- The rim guards the lower edge of a 60 kg indoor robot and backs its rubber safety edge. It is made as two equal halves: 200 halves a year.
- Datum: underside of the chassis plate, at the plate's centre.
- Chassis plate: steel, 4 mm thick, 467.8 x 515.8 mm, corners R55.9. The rim goes round it for good, undersides level.
- Body shell above the plate: 466 x 514 mm outside. It is lifted off separately and must not touch the rim.
- Safety edge: self-adhesive strip, 15 mm high and 4 mm thick, all round. Its 3 mm lead passes inward 64 mm to one side of the rear middle, 9 mm up.
- A rear hatch starts 15.5 mm up and comes off over the rim.
- Knocks from trolleys and door frames; dry rooms.

The rim needs a flat outer face as high as the safety edge and must stay under the hatch, so I take 15 x 2 mm flat bar in S235, which welds to the plate. It is bent the easy way, across its 2 mm. The inside corner radius of 56 mm is 28 times the thickness, so the bar follows it without trouble.

The inside measures 468 x 516 mm. That leaves 0.1 mm to the plate for clamping before welding, and 1 mm to the body shell.

The two halves meet in the middle of the long sides, on straight bar, where the ends are easy to line up and weld. A 5 mm hole lets the 3 mm lead through. Both halves have it, so there is only one part to make; the spare hole at the front disappears behind the rubber.

CAD program (FreeCAD, mm):

```python
"""Bottom rim. One half; the two meet at the sides."""

import FreeCAD as App
import Part
from FreeCAD import Vector

BASE_W, BASE_L, CORNER = 466, 514, 55
CHASSIS_Z = 28
RIM_H = 15
RIM_T = 2
RIM_GAP = 1
EDGE_LEAD, EDGE_HOLE = (64, CHASSIS_Z + 9), 5


def rounded_half(w, l, r, inset=0):
    w, l, r = w - 2 * inset, l - 2 * inset, r - inset
    block = Part.makeBox(w, l / 2, RIM_H, Vector(-w / 2, -l / 2, 0))
    corners = [
        e for e in block.Edges
        if abs(e.CenterOfMass.z - RIM_H / 2) < 0.01 and e.CenterOfMass.y < -l / 4
    ]
    return block.makeFillet(r, corners)


def base_half(inset):
    return rounded_half(BASE_W, BASE_L, CORNER, inset)


EDGE_WAY = Vector(-EDGE_LEAD[0], -BASE_L / 2 - RIM_GAP - RIM_T, EDGE_LEAD[1] - CHASSIS_Z)

rim = base_half(-RIM_GAP - RIM_T).cut(base_half(-RIM_GAP))
hole = Part.makeCylinder(EDGE_HOLE / 2, 3 * RIM_T, EDGE_WAY - Vector(0, RIM_T, 0), Vector(0, 1, 0))
rim = rim.cut(hole)

result = rim
Part.show(result)
```
